- Half of a ladder hinge's outer member; it closes on its mirror image at the hinge's middle plane. 300,000 a year, outdoors.
- Origin at the pivot, x along the arm, heights from the middle plane.
- Pivot: 10 mm end, shoulder at height 9; pulls with 4.3 kN.
- Between the halves turns a disc, 94 mm across and 4.6 thick; parts on it reach height 8.7 at radius 42.3.
- Locking block: 10 mm thick, its end 33 to 50 mm out along a line at 33°. Its shoulders, from 29 mm out, reach height 9.6. It slides 14 mm out and 2 mm in, and pushes sideways with 4.3 kN.
- Spring seat: tab 4 x 2.3 mm, from 89.5 mm along that line.
- Lever, 3.5 mm thick, on a pin with 5 mm ends at (32, 49).
- The disc's stop reaches x = 14 above y = 45.
- Stile: from x = 58, bore 53.2 x 22.2 mm centred on y = 32, with 6 mm rivets at (70, 16.5), (96, 16.5), (86, 47.5), (112, 47.5). A rung, 27.2 mm wide, crosses with its middle at x = 140.

Two forces of 4.3 kN enter this part, at the block and at the pivot. I press it as a tray from 1.8 mm S355 strip, then zinc plate it. The block's end bears 4,300 / (17 × 1.8) = 140 MPa on the slot, and the pivot about 240 MPa in its hole. The slot is 10.2 mm wide and round at its inner end, where the load is; its outer end stops the lifted block. The sheet will still yield a little at the slot's end, which needs a fatigue test.

Round the disc, the tray's rim stops 2.6 mm from the middle plane and guides the disc with 0.3 mm of play. From x = 56 the flanges run on to the middle, so the two halves make a box inside the stile. A lobe carries the lever pin, and its flange meets the disc's stop at x = 14.4. The arm is 52.4 mm deep and ends in a bevelled point that finds the bore.

The model, in CadQuery:

```python
"""Right cover."""

from math import acos, atan2, cos, radians, sin, sqrt, tan
import cadquery as cq

OFFSET = 32  # pivot to the stile's centre line
PAD_Y = 15.5
RIVET_HOLE = 6.2
LEG_RIVETS = [(70, -PAD_Y), (96, -PAD_Y), (86, PAD_Y), (112, PAD_Y)]
RIVETS = [(x, OFFSET + y) for x, y in LEG_RIVETS]
SHEET = 2.3
COVER_T = 1.8
COVER_R = 3
HALF = 10.8  # middle plane to the shells' faces
DISC_R = 47
RIM = SHEET + 0.3  # middle plane to the covers' rims
ARM_D, ARM_END = 52.4, 122  # inside the stile
SCARF, LEAD_IN, BEVEL = 18, 4, 0.8  # the arm ends in a bevelled point, which finds the stile's bore
FORM_END = ARM_END + 20  # the press tools run on past the arm
FRONT, BACK = OFFSET - ARM_D / 2, OFFSET + ARM_D / 2
LOBE_R, LOBE_BLEND, THROAT_R = 12.5, 18, 10
STOP_X = 14
STOP_L = 11.8
ARM_SHUT = 56  # from here on the covers' flanges close the arm to a box
BOSS_AT, BOSS_L, BOSS_W, BOSS_R, BOSS_H = 40, 34, 22, 5, 1  # raised round the pawl's slot
DOT_AT, DOT_R = (3, 32), 2
SLOPE = 35
PIVOT_TENON = 10
PIN_TENON = 5
PIN_AT = (32, 49)
PLAY = 0.2
STOP_PLAY = 0.4
PAWL_ANGLE = 33
PAWL_FROM, PAWL_TO, PAWL_T, LIFT = 33, 50, 10, 14  # its ends, which lie in the covers' slots, and its stroke; lifted, they stay clear of the stile
TAKE_UP = 2
SEAT_AT = 87
SEAT_L = 6.5
SEAT_TENON = 4
LEVER_T = 3.5


def cover_outline(end, inset):
    """Disc, lobe and arm, blended into each other, on the plane where the covers part."""
    lobe = cq.Vector(*PIN_AT)
    to_disc, to_lobe = DISC_R + LOBE_BLEND, LOBE_R + LOBE_BLEND

    # centres of the three blends: disc to lobe, lobe to arm, arm to disc
    turn = atan2(lobe.y, lobe.x) + acos((to_disc**2 + lobe.Length**2 - to_lobe**2) / (2 * to_disc * lobe.Length))
    notch = cq.Vector(to_disc * cos(turn), to_disc * sin(turn))
    back_y = BACK + LOBE_BLEND
    back = cq.Vector(lobe.x + sqrt(to_lobe**2 - (back_y - lobe.y) ** 2), back_y)
    throat_y = FRONT - THROAT_R
    throat = cq.Vector(sqrt((DISC_R + THROAT_R) ** 2 - throat_y**2), throat_y)

    disc_r, lobe_r = DISC_R - inset, LOBE_R - inset
    return (
        cq.Workplane("XY", origin=(0, 0, PLAY / 2))
        .moveTo(throat.x, FRONT + inset)
        .lineTo(end - inset, FRONT + inset)
        .lineTo(end - inset, BACK - inset)
        .lineTo(back.x, BACK - inset)
        .tangentArcPoint(lobe + (back - lobe).normalized() * lobe_r, relative=False)
        .tangentArcPoint(lobe + (notch - lobe).normalized() * lobe_r, relative=False)
        .tangentArcPoint(notch.normalized() * disc_r, relative=False)
        .tangentArcPoint(throat.normalized() * disc_r, relative=False)
        .tangentArcPoint(cq.Vector(throat.x, FRONT + inset), relative=False)
        .close()
    )


def cover_form(inset):
    """What lies under the cover's outer skin, or under a skin so far inside it."""
    top, less = HALF - inset, inset * tan(radians(SLOPE / 2))
    form = (
        cover_outline(FORM_END, inset)
        .extrude(top - PLAY / 2)
        .edges("|Z and >X")
        .fillet(4 * SHEET - inset)
        .faces(">Z")
        .edges()
        .fillet(COVER_R + COVER_T - inset)
    )
    boss_outline = cq.Sketch().rect(BOSS_L - 2 * less, BOSS_W - 2 * less).vertices().fillet(BOSS_R - less)
    boss = (
        cq.Workplane("XY")
        .placeSketch(boss_outline)
        .extrude(BOSS_H, taper=90 - SLOPE)
        .translate((BOSS_AT, 0, top))
        .rotate((0, 0, 0), (0, 0, 1), PAWL_ANGLE)
    )
    dot = (
        cq.Workplane("XY", origin=(*DOT_AT, top))
        .circle(DOT_R + BOSS_H - less)
        .extrude(BOSS_H, taper=90 - SLOPE)
    )
    return form.union(boss).union(dot)


def pawl_slot():
    """Round at the inner end, where the load is; the outer end stops the lifted pawl."""
    start, end, half_width = PAWL_FROM - TAKE_UP, PAWL_TO + LIFT, (PAWL_T + PLAY) / 2
    return (
        cq.Workplane("XY")
        .moveTo(start, -half_width)
        .lineTo(end, -half_width)
        .lineTo(end, half_width)
        .lineTo(start, half_width)
        .threePointArc((start - half_width, 0), (start, -half_width))
        .close()
        .extrude(2 * HALF)
        .edges("|Z and >X")
        .fillet(2 * PLAY)
    )


def cover_holes():
    holes = cq.Workplane("XY").circle((PIVOT_TENON + PLAY / 2) / 2).extrude(2 * HALF)
    for places, d in ((RIVETS, RIVET_HOLE), ([PIN_AT], PIN_TENON + PLAY / 2)):
        holes = holes.union(cq.Workplane("XY").pushPoints(places).circle(d / 2).extrude(2 * HALF))
    seat = (
        cq.Workplane("XY")
        .moveTo(SEAT_AT + SEAT_L - SEAT_TENON / 2 - PLAY / 2, 0)
        .rect(SEAT_TENON + PLAY, SHEET + PLAY)
        .extrude(2 * HALF)
    )
    for hole in (pawl_slot(), seat):
        holes = holes.union(hole.rotate((0, 0, 0), (0, 0, 1), PAWL_ANGLE))
    return holes


def arm_scrap():
    """What is trimmed off the end of an arm that lies along +x."""
    point = (
        cq.Workplane("XY")
        .polyline([
            (ARM_END - SCARF, FRONT), (ARM_END - SCARF, 0), (2 * ARM_END, 0), (2 * ARM_END, 2 * BACK), (ARM_END - LEAD_IN, 2 * BACK),
            (ARM_END - LEAD_IN, BACK), (ARM_END, BACK - LEAD_IN), (ARM_END, OFFSET + PAD_Y - LEAD_IN),
        ])
        .close()
        .extrude(2 * HALF, both=True)
    )
    bevel = (
        cq.Workplane("XZ")
        .polyline([(ARM_END - LEAD_IN, HALF), (ARM_END, HALF - BEVEL), (ARM_END, HALF)])
        .close()
        .extrude(BACK, both=True)
    )
    return point.union(bevel)


# the rim clears the disc; the lobe's and the arm's flanges stay
rim = (
    cq.Workplane("XY")
    .moveTo(ARM_SHUT - ARM_END / 2, 0)
    .rect(ARM_END, 2 * ARM_END)
    .moveTo(STOP_X + STOP_PLAY, OFFSET)
    .rect(PIN_AT[0] + LOBE_R - STOP_X, ARM_D, centered=False)
    .extrude(RIM)
)

# behind the stop, the lobe's flange guides the lever
lever_gap = (
    cq.Workplane("XY")
    .moveTo(STOP_X + STOP_L, OFFSET)
    .rect(2 * LOBE_R, ARM_D, centered=False)
    .extrude(LEVER_T / 2 + PLAY)
)

cover = (
    cover_form(0)
    .cut(cover_form(COVER_T))
    .cut(arm_scrap())
    .cut(rim)
    .cut(lever_gap)
    .cut(cover_holes())
)

result = cover
```
